A battery pack's rear deck has a flat recess for its marking, 30.7 mm wide, 16.7 mm long and 0.2 mm deep. Two light-pipe heads of 2.8 mm diameter stand up in it, 3.5 mm apart along the length, 3.2 mm from the left edge and with the rear one 3.3 mm from the rear edge. The piece must stay put in warm server air; 20,000 are used a year.

Adhesive polyester (PET), 0.2 mm thick, fills the recess flush, so its edges can't be caught by a finger. A steel-rule die cuts it to 30.3 x 16 mm with 0.5 mm corners, a little smaller than the recess for placing by hand.

The two heads share one slot, 3 mm wide and 6.5 mm long. Separate 3 mm holes at 3.5 mm spacing would leave a web of only 0.5 mm, which would tear in cutting. The slot clears each head by 0.1 mm and also locates the label.

The part in OpenSCAD (millimetres):

```openscad
// Label, with its underside at z = 0. The recess's left edge lies at x = 2 and its rear edge at y = 106.2.

$fn = 96;

label_x = [2.2, 32.5];
label_y = [90, 106];
label_t = 0.2;
label_slot = 3;
label_r = 0.5;
lights = [[5.2, 99.4], [5.2, 102.9]];

module slot() {
    hull()
        for (p = lights)
            translate(p) circle(d = label_slot);
}

module label() {
    linear_extrude(height = label_t)
        difference() {
            translate([label_x[0], label_y[0]])
                offset(r = label_r) offset(delta = -label_r)
                    square([label_x[1] - label_x[0], label_y[1] - label_y[0]]);
            slot();
        }
}

label();
```
